This is the moving jaw of a pipe wrench: a toothed head on a flat threaded shank. Take y along the shank toward the head, x rearward, from the adjusting nut's middle with the jaws shut.

The nut is 15 mm wide and bored to 20, with a right-hand thread of 5 mm pitch for 22 mm crests. On the largest pipe, 48.3 mm, it sits at y = -46 and must still be filled. The shank slides in a channel 25.7 mm (x) by 13.4, ending at y = 31 to 37. A strip spring leaves 22.3 mm in x and 6.3 mm from the middle plane on one side.

The tooth tips lie at y = 44.6, square to the shank, from x = -19 to -50, facing a fixed jaw 24 mm thick. The worst load is 12,000 N at x = -36, pointing up and 24° forward. Expect wet, grit and 20,000 a year.

The load bends the neck hardest. Where its curve starts, 11,000 N along the shank and 4,900 N forward give (11,000 × 36 − 4,900 × 12) / 790 + 11,000 / 239 = 470 MPa before notches. I therefore use 42CrMo4, forged and then tempered to 38 HRC, with a 12 mm thick shank and a 12 mm neck radius.

Forging gives the 24 mm jaw and the thin shank in one piece. The head plate is 11.6 mm thick, because it enters the channel too and is not ground. A sunken panel saves weight where the shank needs little strength.

The thread is turned on the two narrow edges, its roots rounded to 1 mm against cracking. The shank ends at y = -67.5, which leaves 14 mm beyond the nut on the largest pipe.

The teeth have a 3 mm pitch, are 1.4 mm deep and lean toward the shank. Only they are induction hardened, to 55 HRC, so the shank stays tough.

The part in CadQuery (millimetres):

```python
"""Hook jaw. The thread is one helix, of which only the shank's two narrow edges are left."""

from math import ceil, cos, radians, sin, tan
import cadquery as cq

THREAD_D, PITCH, THREAD_DEPTH, THREAD_ANGLE = 22, 5, 1.5, 60
THREAD_ROOT, THREAD_ROOT_R = 1.5, 1  # width at the bottom of the shank's groove, and the radius that rounds it
THREAD_END = 11  # just past the nut when the jaws are shut
THREAD_AXIS = cq.Location(cq.Plane((0, THREAD_END, 0), (0, 0, 1), (0, 1, 0)))
JAW_T = 24
TOOTH_PITCH, TOOTH_STEEP, TOOTH_ROOT_R = 3, 35, 0.5
TOOTH_DEPTH = TOOTH_PITCH * sin(radians(TOOTH_STEEP)) * cos(radians(TOOTH_STEEP))
GAP_SIZE = 6  # how far the flanks of a gap run out
FORGE_DRAFT, FORGE_R, FORGE_FILLET, GRIND_STOCK, CUT_STOCK = 6, 1.5, 2, 0.3, 1
SHANK_T, HEAD_T = 12, 11.6  # the forged head plate enters the channel too, so it is thinner than the ground shank
SHANK_END, SHANK_END_R = -67.5, 8
SHOULDER, SHOULDER_R = 24, 0.4  # where the turned and ground shank ends
NECK_R = 12  # the throat runs out into the shank inside the housing
HOOK_TEETH, HOOK_GAPS = cq.Location((-18.8, 44.6, 0), (0, 0, 180)), 11
HOOK_HEAD = [(11, 50, 8), (1.3, 60.5, 10), (-4.3, 63.5, 5), (-27, 63.5, 6), (-50.3, 52.7, 3), (-50.3, 43, 2), (-16, 43, 1), (-10.4, 36.9, NECK_R)]
HOOK_PAD = [(-6.5, 44.2, 2), (-3.2, 46.7, 2), (-3.2, 51.2, 2), (-8.6, 56.7, 2), (-12.1, 56.7, 2), (-19.5, 51.9, 4), (-54, 51.9, 2), (-54, 44.2, 2)]
HOOK_PAD_FLARE = 20
HOOK_FIELD = (-65, 20, SHOULDER, 70)  # room round the head
PANEL_W, PANEL_END, PANEL_CORNER, PANEL_FLARE, PANEL_R = 9.2, -61, 1.5, 15, 0.8
PANEL_TOP, PANEL_WEB = 17, 9
CENTRE_HOLE_D = 3
CENTRE_HOLE_L = CENTRE_HOLE_D * cos(radians(30))


def outline(corners):
    """A sketch through the corners, each rounded by its radius."""
    points = [c[:2] for c in corners]
    sketch = cq.Sketch().polygon([*points, points[0]])
    for x, y, radius in (c for c in corners if len(c) == 3):
        sketch = sketch.vertices(cq.selectors.NearestToPointSelector((x, y, 0))).fillet(radius).reset()
    return sketch


def box(x0, x1, y0, y1, radius=None):
    """The corners of a rectangle."""
    return [(x, y, radius) if radius else (x, y) for x, y in ((x0, y0), (x1, y0), (x1, y1), (x0, y1))]


def drafted(corners, start, end, angle, rounded=None, radius=0):
    """The outline at height start, drawn to height end. It narrows on the way by the angle; the rim of one end face may be rounded."""
    prism = cq.Workplane("XY").workplane(offset=start).placeSketch(outline(corners)).extrude(end - start, taper=angle)
    if radius:
        prism = prism.faces(rounded).edges().fillet(radius)
    return prism


def tooth_gaps(count):
    """The gaps of a row of teeth whose tips lie along +x from the origin and lean toward -x."""
    gap = (
        cq.Workplane("XY")
        .placeSketch(outline(box(0, GAP_SIZE, 0, GAP_SIZE, TOOTH_ROOT_R)))
        .extrude(JAW_T, both=True)
        .rotate((0, 0, 0), (0, 0, 1), 90 - TOOTH_STEEP)
    )
    gaps = cq.Workplane("XY")
    for x, y in tooth_roots(count):
        gaps = gaps.union(gap.translate((x, y, 0)))
    return gaps


def tooth_roots(count):
    return [(k * TOOTH_PITCH + TOOTH_DEPTH / tan(radians(TOOTH_STEEP)), -TOOTH_DEPTH) for k in range(count)]


def thread_turn(floor, mouth, width, radius=0):
    """One turn of a thread groove about z, from its floor (a radius, and its width there) out to its mouth."""
    wide = width + 2 * abs(mouth - floor) * tan(radians(THREAD_ANGLE / 2))
    section = cq.Sketch().polygon(
        [(floor, -width / 2), (mouth, -wide / 2), (mouth, wide / 2), (floor, width / 2), (floor, -width / 2)]
    )
    if radius:
        section = section.vertices("<X").fillet(radius).reset()
    return cq.Workplane("XZ").placeSketch(section).sweep(cq.Wire.makeHelix(PITCH, PITCH, floor), isFrenet=True)


def hook_forging():
    """The hook jaw as forged, with stock on the crests, the teeth and the ground faces."""
    edge, plate, rim, jaw = THREAD_D / 2 + CUT_STOCK, HEAD_T / 2, SHANK_T / 2 + GRIND_STOCK, JAW_T / 2 + GRIND_STOCK
    head = [*HOOK_HEAD, (HOOK_HEAD[-1][0], PANEL_TOP), (HOOK_HEAD[0][0], PANEL_TOP)]
    shank = [(side * edge, SHANK_END, SHANK_END_R) for side in (-1, 1)] + [(side * edge, SHOULDER - CUT_STOCK, 2 * FORGE_FILLET) for side in (1, -1)]
    panel = box(-PANEL_W / 2, PANEL_W / 2, PANEL_END, PANEL_TOP, PANEL_CORNER)

    # The thick jaw, blended into the plate
    x0, x1, y0, y1 = HOOK_FIELD
    pad_foot = cq.selectors.BoxSelector((x0 + 1, y0 + 1, plate - 0.1), (x1 - 1, y1 - 1, plate + 0.1), boundingbox=True)
    forging = (
        cq.Workplane("XY")
        .placeSketch(outline(box(*HOOK_FIELD)))
        .extrude(plate)
        .union(drafted(HOOK_PAD, jaw, plate - 1, -HOOK_PAD_FLARE))
        .edges(pad_foot)
        .fillet(FORGE_FILLET)
    )
    field = forging.faces("|Z").faces(">Z[-2]").val()
    forging = forging.cut(cq.Workplane(obj=cq.Solid.extrudeLinear(field, cq.Vector(0, 0, -plate))))
    forging = forging.intersect(drafted(head, 0, jaw + 1, FORGE_DRAFT))

    # Head plate, and shank with its sunken panel
    return (
        forging
        .union(drafted(head, 0, plate, FORGE_DRAFT, ">Z", FORGE_R))
        .union(drafted(shank, 0, rim, FORGE_DRAFT, ">Z", FORGE_R))
        .cut(drafted(panel, PANEL_WEB / 2, rim, -PANEL_FLARE, "<Z", PANEL_R))
        .mirror("XY", union=True)
    )


floor, turns = THREAD_D / 2 - THREAD_DEPTH, ceil((THREAD_END - SHANK_END) / PITCH)
groove = thread_turn(floor, THREAD_D / 2 + 0.3, THREAD_ROOT, THREAD_ROOT_R).val()

# Turned edges of the shank, centre hole, thread
turned = (
    cq.Workplane("XY")
    .placeSketch(outline([(THREAD_D / 2, SHANK_END - 1), (THREAD_D, SHANK_END - 1), (THREAD_D, SHOULDER), (THREAD_D / 2, SHOULDER, SHOULDER_R)]))
    .revolve(360, (0, 0, 0), (0, 1, 0))
)
centre_hole = (
    cq.Workplane("XY")
    .polyline([(0, SHANK_END), (CENTRE_HOLE_D / 2, SHANK_END), (0, SHANK_END + CENTRE_HOLE_L)])
    .close()
    .revolve(360, (0, 0, 0), (0, 1, 0))
)
hook = hook_forging().cut(turned).cut(centre_hole)
grooves = [groove.moved(THREAD_AXIS * cq.Location((0, 0, -turn * PITCH))) for turn in range(1, turns + 1)]
hook = cq.Workplane(obj=hook.val().cut(*grooves))
hook = hook.cut(cq.Workplane(obj=tooth_gaps(HOOK_GAPS).val().moved(HOOK_TEETH)))

# Ground sides of the jaw and of the shank
for side in (1, -1):
    hook = hook.cut(
        cq.Workplane("XY").workplane(offset=side * JAW_T / 2).placeSketch(outline(box(*HOOK_FIELD))).extrude(side)
    )
    hook = hook.cut(
        cq.Workplane("XY")
        .workplane(offset=side * SHANK_T / 2)
        .placeSketch(outline(box(-THREAD_D, THREAD_D, SHANK_END, SHOULDER)))
        .extrude(side)
    )

result = hook
```
